The unloaded end of an 8.3 mm wire rope leaves a robot's hoist and runs forward under a boom rail, next to wiring. It needs a smooth cover that keeps it off the cables. The rope slides through at 10.7 m/min, forward as the robot climbs and back as it descends, pulled straight by up to 280 N from its own hanging tail.

The datum is the rear face of the end bracket; distances run forward along the rope's line. A steel guide tube, 18 mm outside, ends 79 mm forward of the datum, and the cover must join it without a step that could catch the rope. The guide's plastic liner has an 11 mm bore and is flared over the tube's end to 17.5 mm. The bracket and four thin eyes support the cover with 26 mm holes. The eyes are at 586, 1,176, 1,756 and 2,336 mm. A sheave's rim limits the cover to 2,425 mm. Expect 1 to 45 °C, sun and rain. One per machine, 30 machines a year.

Wire rope would scrape paint off a steel tube and start rust, so I use HDPE pipe. It is slippery, doesn't corrode and takes black pigment against sunlight. It is simply sawn to length.

The bore is 18 mm, so it pushes over the guide tube, and the rope running forward passes from a smaller bore into a larger one, with no edge facing it. Running back, it does meet one: the liner's flared end stands 3.5 mm inside my bore all round. The rope is already threaded through, but a broken wire could catch there, so the flare's inner edge must be rounded to at least 1 mm before the cover goes on. Outside it is 25 mm, which slides in the 26 mm holes.

HDPE moves with heat. At about 0.15 mm per metre and kelvin, 2.39 m fitted at 20 °C grows 9 mm by 45 °C and shrinks 7 mm at 1 °C. Black pipe in full sun can reach about 70 °C, and then it grows 18 mm. So only the guide end is clamped, and the rest floats in the eyes. A length of 2,390 mm, starting at the datum, leaves about 50 mm past the last eye, so it can't shrink out. At its hottest it ends at 2,408 mm, still 17 mm short of the limit.

CAD program (build123d, mm):

```python
"""Tail sleeve. Carries the rope's tail under the right rail, and keeps it off the wiring."""

from build123d import *

X, Y, Z = Vector(1, 0, 0), Vector(0, 1, 0), Vector(0, 0, 1)
ORIGIN = Vector(0, 0, 0)
CUT = Mode.SUBTRACT
STANDING = (Align.CENTER, Align.CENTER, Align.MIN)
TAIL_D = 18
TAIL_SLEEVE_D = 25
TAIL_SLEEVE_L = 2390


def at(origin, z=Z, x=None):
    """The place at origin with its z axis, and if given its x axis, along these directions."""
    z = Vector(z).normalized()
    return Plane(origin, x_dir=x if x is not None else Y if abs(z.X) > 0.99 else X - z * z.X, z_dir=z).location


def rod(d, start, way, length, mode=Mode.ADD):
    with Locations(at(start, way)):
        Cylinder(d / 2, length, align=STANDING, mode=mode)


def round_tube(d, bore, length):
    rod(d, ORIGIN, Z, length)
    rod(bore, ORIGIN, Z, length, CUT)


with BuildPart() as tube:
    round_tube(TAIL_SLEEVE_D, TAIL_D, TAIL_SLEEVE_L)

result = tube.part
```
